This arm joins a handle's grip bar to the rod it folds on. Datum: the rod's axis, with the handle upright.

The rod is 3 mm and runs 7 above a flat plate. The grip bar's end face bears on the arm's inner side. The bar is 6 thick and spans 39.6 to 49.6 up; it takes an M2 countersunk screw 46.5 up and 7 outward from the rod. On the arm's outer side, an arm of the second handle slides directly against it, so nothing may stand proud there.

The handle must fold outward by at least 45 degrees, then stop against the plate before 60, so that it doesn't drop on the hinges around the plate. A 50 N sideways knock on the grip is shared by two arms. Vacuum, 20 to 100 °C. Forty needed yearly.

One flat outline does all of this, so I laser cut it from 3 mm 304 and then ream and countersink.

The upright is 6.6 wide, centred 7 out from the rod, and 50 long, so it covers the end of the grip. Sideways it takes 25 N over the 39.6 mm up to the grip: 990 N mm on 9.9 mm³, or 100 MPa, under half of yield.

Around the rod is a boss of 6.3 radius, which turns 0.7 clear of the plate, with a 3.2 hole. The upright's heel is the outward stop. A square corner would touch at 43 degrees; a 2 mm chamfer lets the handle fold to 53.

The screw hole is 2.4, countersunk to 4.8 on the outer face. An M2 head sinks about 0.16 below the surface there, and the second handle's arm slides past.

The model, in CadQuery:

```python
"""Handle arm, drawn lying flat: Z is the rod's axis, Y is up the handle and X is outward from the rod.
Countersunk on the +Z face, away from the grip."""

import cadquery as cq

M2_CLEAR = 2.4
M2_SINK = 4.8
ROD_HOLE = 3.2
ARM_T, ARM_W, ARM_L, ARM_OFFSET, ARM_BOSS_R = 3, 6.6, 50, 7, 6.3
HEEL_CHAMFER, ARM_TIP_R = 2, 2.5
GRIP_SCREW_AT = 46.5

arm = (
    cq.Workplane("XY", origin=(ARM_OFFSET, 0, 0))
    .box(ARM_W, ARM_L, ARM_T, centered=(True, False, True))
    .edges("|Z and >Y")
    .fillet(ARM_TIP_R)
    .edges("|Z and <Y and >X")
    .chamfer(HEEL_CHAMFER)
)
web = cq.Workplane("XY").box(ARM_OFFSET, ARM_BOSS_R, ARM_T, centered=(False, False, True))
boss = cq.Workplane("XY").cylinder(ARM_T, ARM_BOSS_R)

result = (
    arm.union(web)
    .union(boss)
    .faces(">Z")
    .workplane(origin=(0, 0, 0))
    .hole(ROD_HOLE)
    .faces(">Z")
    .workplane(origin=(ARM_OFFSET, GRIP_SCREW_AT, 0))
    .cskHole(M2_CLEAR, M2_SINK, 90)
)
```
